- The steering arm on a servo's output shaft. It swings a ball that pushes the car's steering link.
- Datum: end face of the shaft, z up.
- Shaft: 25-tooth spline, 5.9 mm over the tips and 5.3 at the roots, 3.5 mm long; tapped M3 in the end. The screw head is 5.6 mm wide and 2.4 high.
- Servo case: a round boss, 10.4 mm across, comes up to z -4.1.
- Ball stud: 15.5 mm from the axis, hexagon seat at z 1.3, ball centre 4.6 mm below that. Its 2.84 mm thread stands 5 mm above the seat and needs 1.7 mm for a nut.
- 0.29 N m at the shaft; up to 26 N along the link at 45° lock; knocks in crashes.
- Outdoors, -10 to 60 °C. 50,000 a year.

Crash knocks arrive here first, so the arm is glass-filled nylon, which is tough. Moulding also forms the fine spline socket at no extra cost.

The socket grips 2.9 mm of the spline with 0.02 mm of play, after a tapered lead-in. The torque puts 290 / 2.8 = 104 N on 25 teeth, roughly 5 MPa. The M3 screw pulls a 1.3 mm web down on the shaft's end, and its head sinks into a 6.3 mm bore.

The plate is 2.3 mm thick, which leaves thread for the nut. The hanging ball twists it: 19 N × 5.75 mm = 109 N mm. At the free hole 12.2 mm out, two strips of about 2.5 x 2.3 mm share this, for some 20 MPa in shear. At 45° lock the push along the arm adds about 25 MPa in bending. A second free hole is at 8.9 mm, where the arm is wider. The hub's underside stays 0.5 mm above the case.

CAD program (CadQuery, mm):

```python
"""Horn. The part's z = 0 is the hub's underside; the shaft's end face, the datum, lies at z = 3.6.
HORN_Z, HORN_TOP, HORN_SEAT_Z and SHAFT_TOP are heights above the servo's underside."""

import math
import cadquery as cq

DRAFT = 0.6
LEAD_IN = 0.3
SPLINE_TEETH = 25
SPLINE_D = 5.9
SPLINE_ROOT_D = 5.3
SHAFT_TOP = 43.9
HORN_SCREW_D = 3
HORN_Z, HORN_TOP, HORN_T, HORN_HUB_D = 40.3, 47.5, 2.3, 9
HORN_HOLES, HORN_HOLE_D, HORN_TIP_R = (8.9, 12.2, 15.5), 2.5, 3.1
STUD_R = HORN_HOLES[-1]
HORN_OUTLINE = [(STUD_R, HORN_TIP_R), (5.5, 5), (-5.9, 5), (-5.6, -5.1), (5.2, -6.3), (6.3, -4.8), (STUD_R, -HORN_TIP_R)]
HORN_BORE_D, HORN_SEAT_Z = 6.3, 45.2
SPLINE_PLAY, SPLINE_GRIP = 0.02, 2.9
UNC_CLEAR_D = 2.95


def slope(height, angle=DRAFT):
    return height * math.tan(math.radians(angle))


def polar(r, a):
    return (r * math.cos(a), r * math.sin(a))


def spline_points(play=0.0):
    """The corners of the output's serration, with one tooth on +x; lands take a sixth of the pitch."""
    step = 2 * math.pi / SPLINE_TEETH
    tooth = [(SPLINE_D, -1 / 12), (SPLINE_D, 1 / 12), (SPLINE_ROOT_D, 5 / 12), (SPLINE_ROOT_D, 7 / 12)]
    return [polar(d / 2 + play, (k + share) * step) for k in range(SPLINE_TEETH) for d, share in tooth]


top, plate, seat, socket = (z - HORN_Z for z in (HORN_TOP, HORN_TOP - HORN_T, HORN_SEAT_Z, SHAFT_TOP))
horn = (
    cq.Workplane("XY")
    .workplane(offset=plate)
    .polyline(HORN_OUTLINE)
    .threePointArc((STUD_R + HORN_TIP_R, 0), HORN_OUTLINE[0])
    .close()
    .extrude(HORN_T)
    .edges("|Z")
    .filter(lambda e: e.Center().x < HORN_HOLES[0])
    .fillet(0.6)
    .faces(">Z")
    .edges()
    .fillet(0.25)
    .union(cq.Workplane(obj=cq.Solid.makeCone(HORN_HUB_D / 2 - slope(plate, 2 * DRAFT), HORN_HUB_D / 2, plate)))
)

# Socket for the 25T spline, with a lead-in
mouth = socket - SPLINE_GRIP
serration = (
    cq.Workplane("XY")
    .workplane(offset=mouth)
    .polyline(spline_points(SPLINE_PLAY))
    .close()
    .extrude(socket - mouth)
)
lead_in = cq.Workplane(obj=cq.Solid.makeCone(SPLINE_D / 2 + LEAD_IN, SPLINE_D / 2 + 0.06, mouth))
horn = horn.cut(serration).cut(lead_in)

horn = (
    horn.faces(">Z")
    .workplane(origin=(0, 0, top))
    .cboreHole(HORN_SCREW_D + 0.2, HORN_BORE_D, top - seat)
    .pushPoints([(r, 0) for r in HORN_HOLES[:-1]])
    .hole(HORN_HOLE_D)
    .pushPoints([(STUD_R, 0)])
    .hole(UNC_CLEAR_D)
)

result = horn
```
